- The part carries an M12 x 1 barrel sensor, 50 mm long, on the roof plate of a film carriage.
- Datum: the roof's top face. The sensor's axis runs parallel to it, 12.5 mm above.
- The sensor's front end must stand 24 mm ahead of the lug's middle, and be adjustable along its axis.
- One M12 x 1 lock nut, 18 mm across flats, holds the setting from one side.
- The roof is 9.5 mm steel and can be welded to.
- A hood encloses the space, with its ceiling about 85 mm above the roof.
- The only loads are vibration and a tug on the lead.
- A year's need is 300.

If the lug itself is threaded, turning the sensor sets its distance and a single nut locks it. I use 6.35 mm S235 plate, which gives six full turns of the 1 mm thread.

The plate is 26 mm wide and 25.5 mm high, with the thread's centre 12.5 mm above the foot. That leaves 7 mm of steel beside and above the thread and about 6.5 mm below it. The nut's corners reach 10.4 mm from the axis, so it turns about 2 mm clear of the roof. At 26 mm the lug is also wider than the nut, which bears all round.

The blank is laser-cut, with 6 mm radii on its upper corners, and tapped in a jig. Its straight foot is welded to the roof with one 4 mm fillet, along the face away from the nut. On the nut's side such a bead would stand in the way of the nut's corners.

The part in FreeCAD (millimetres):

```python
"""Sensor lug."""

import FreeCAD as App
import Part
from FreeCAD import Vector

PLATE_6 = 6.35
PLATE_10 = 9.53
ROOF_Z = 744
ROOF_TOP = ROOF_Z + PLATE_10
SENSOR_Z = 766
LUG_W = 26

height = SENSOR_Z - ROOF_TOP
top = height + LUG_W / 2

lug = Part.makeBox(PLATE_6, LUG_W, top, Vector(-PLATE_6 / 2, -LUG_W / 2, 0))
corners = [
    e for e in lug.Edges
    if abs(e.CenterOfMass.x) < 1e-6 and abs(e.CenterOfMass.z - top) < 1e-6
]
lug = lug.makeFillet(6, corners)

hole = Part.makeCylinder(
    12 / 2, PLATE_6 + 2, Vector(-PLATE_6 / 2 - 1, 0, height), Vector(1, 0, 0)
)

result = lug.cut(hole)
Part.show(result)
```
